Needed: a clamp that spreads the pull of eight hand nuts along a curved rubber wiper on a cleaning robot.

- The wiper's front face has a radius of 772.6 about a vertical axis, and the strip's curve is hollow toward that axis. It spans 30.8 degrees each side of the middle and stands from 0 to 58 above the floor.
- The rigid beam behind the wiper reaches from 22 to 55 high. Below it the wiper must bend freely.
- Pins come through at height 29, at 3.5, 11, 22.5 and 29 degrees each side. Their 8 mm shoulders end at radius 772.6. Ahead of them stand M5 tails, 10 long, for wing nuts 6.5 high.
- The shoulders, not the user's hand, must decide how far the rubber is squeezed.
- Dirty water and detergent, frequent handling.
- Yearly need: 300.

The nuts stand up to 155 mm apart, so a metal strip has to carry their pull across. I take stainless 304, 1.5 thick and 34 high, laser-cut flat at about 830 long, then curved and powder coated.

The holes are 5.5. The M5 tails pass, the 8 mm shoulders don't: the nut draws the strap against the shoulder and stops there, however hard it is turned. Strap and nut use 8 of the tail's 10.

The strap reaches from 20 to 54 high. That covers nearly all of the beam's face and leaves the lowest 20 of the wiper free to bend.

Curving the strip to this radius strains its faces by 0.75 / 772, about 0.1%, or some 190 MPa. That is close to elastic, so the nuts pull it into line if its curve is a little off. Staff handle it often, so its outer edges are brushed to a 0.3 chamfer. On square corners that chamfer would still leave sharp points across the sheet's thickness, and such points can cut a wet hand. So the four corners are rounded to 5 in the laser's outline, and the chamfer runs on round them; the nearest holes are 24 from the ends, so there is room.

The part in FreeCAD (millimetres):

```python
"""Front strap."""

import FreeCAD as App
import Part
from FreeCAD import Vector

UP = Vector(0, 0, 1)
RIGHT = Vector(1, 0, 0)
CLEAR = {3: 3.4, 4: 4.5, 5: 5.5, 6: 6.6, 8: 9}  # ISO 273 clearance holes
EDGE_BREAK = 0.3  # on cut edges that a hand meets
BLADE_T = 3
STRAP_T = 1.5
BEAM_R = 815
BEAM_W = 40
BEAM_ARC = 30.8
BLADE_SQUEEZE = 0.6
FRONT_STRAP_LOW = 20
STRAP_TOP = 54
STRAP_CORNER = 5  # in the laser's outline; square corners can cut a wet hand
BLADE_TOP = 58
BLADE_PIN_Z = BLADE_TOP / 2
BLADE_PINS = (-29, -22.5, -11, -3.5, 3.5, 11, 22.5, 29)  # degrees along the beam


def rolled(radius, thickness, low, high, arc, screws, screw_z, hole):
    """A strip rolled about z, its middle on +x."""
    corners = [(radius, low), (radius + thickness, low), (radius + thickness, high), (radius, high), (radius, low)]
    section = Part.Face(Part.makePolygon([Vector(x, 0, z) for x, z in corners]))
    section.rotate(Vector(0, 0, 0), UP, -arc / 2)
    strip = section.revolve(Vector(0, 0, 0), UP, arc)
    drill = Part.makeCylinder(hole / 2, 3 * thickness, Vector(radius - thickness, 0, screw_z), RIGHT)
    return strip.cut([drill.rotated(Vector(0, 0, 0), UP, turn) for turn in screws])


FRONT_BLADE_R = BEAM_R - BEAM_W + BLADE_SQUEEZE - BLADE_T
FRONT_STRAP = (FRONT_BLADE_R - STRAP_T, STRAP_T, FRONT_STRAP_LOW, STRAP_TOP, 2 * BEAM_ARC, BLADE_PINS, BLADE_PIN_Z, CLEAR[5])
sheet = rolled(*FRONT_STRAP).Solids[0]
thickness = STRAP_T

# the lowest and the highest straight edges across the sheet are the corners
corners = [
    e for e in sheet.Edges
    if abs(e.Length - thickness) < 1e-3
    and min(abs(e.CenterOfMass.z - FRONT_STRAP_LOW), abs(e.CenterOfMass.z - STRAP_TOP)) < 1e-3
]
piece = sheet.makeFillet(STRAP_CORNER, corners)

# the outline on both sides of the sheet, without the holes
rim = [
    e for e in piece.Edges
    if abs(e.Length - thickness) > 1e-3 and abs(e.CenterOfMass.z - BLADE_PIN_Z) > 1
]
piece = piece.makeChamfer(EDGE_BREAK, rim)

result = piece
Part.show(result)
```
